Two short uprights hold a thrust fan above the boom of a facade robot. Each stands between two horizontal steel bars, both 30 mm square and parallel, of tube with a 1.5 mm wall and a 3 mm corner radius. The lower bar's top face is the datum, z = 0, and the upper bar's underside is at z = 225.

The fan's axis is at z = 240, midway between the uprights, and air moves through a 600 mm duct just in front of them. Nothing more should stand behind that duct than has to. The bars reach 370 mm to each side of the axis. The upper bar has a 5 mm drain hole in its underside, 310 mm to each side of the axis.

Fan and duct weigh 12 kg, centred 100 mm ahead of the bars, and a fall-arrest catch loads them at 3 g. Thrust is 35 N. The uprights stand in spray and rain. 60 a year.

In a catch, the fan pulls the upper bar forward and down: 12 x 9.81 x 3 x 0.1 = 35 N m, plus 35 N x 0.24 m = 8 N m from thrust. Each post takes about 22 N m.

I use the bars' own section, 30 x 30 mm, with a 1.5 mm wall in S235. Its 1.46 cm³ gives 15 MPa, so strength doesn't decide. Equal widths do: the faces line up, and the post's front and back walls stand over the bars' side walls. Only the other two walls meet the bars on the flat. Front and back stand over the bars' rounded corners, where the weld must fill a groove that opens from 0.4 mm inside to 3 mm outside. A thinner wall would save little and be easy to burn through.

The post is sawn square to 225 mm. Placed with its centre 318 mm from the fan's axis, its inner face is at 303 mm, just clear of the 300 mm duct radius and well inside the bars' ends.

The lower bar shuts the foot, and the upper bar's drain hole opens into the post, so that bar's water comes down here too. A half-round notch of 4 mm radius in the foot's edge lets out welding gas, and water right down to the lower bar's top face. A 5 mm hole 12 mm above the foot would let water out only down to the hole's lower edge: 9.5 mm of it, about 7 cm³, would stay in the foot and rust the wall and weld from inside. The notch is in the middle of a face that looks along the bar, where the post meets the bar on the flat and a catch bends the wall least. The weld stops at each side of the notch and leaves it open.

The model, in CadQuery:

```python
"""Fan post."""

import cadquery as cq

RAIL = 60
SLIM = 30
WALL = 1.5
NOTCH_R = 4  # drain in the foot's edge; the weld leaves it open
BOOM_Z = 2200
RAIL_TOP = BOOM_Z + RAIL / 2
FAN_Z = BOOM_Z + 300


def box_tube(side, wall, length):
    """A hollow section along an axis through the origin."""
    outer = cq.Workplane("XY").rect(side, side).extrude(length).edges("|Z").fillet(2 * wall)
    bore = (
        cq.Workplane("XY")
        .rect(side - 2 * wall, side - 2 * wall)
        .extrude(length)
        .edges("|Z")
        .fillet(wall)
    )
    return outer.cut(bore)


notch = cq.Workplane("YZ", origin=(SLIM / 2, 0, 0)).circle(NOTCH_R).extrude(-WALL)
post = box_tube(SLIM, WALL, FAN_Z - RAIL_TOP - 1.5 * SLIM).cut(notch)

result = post
```
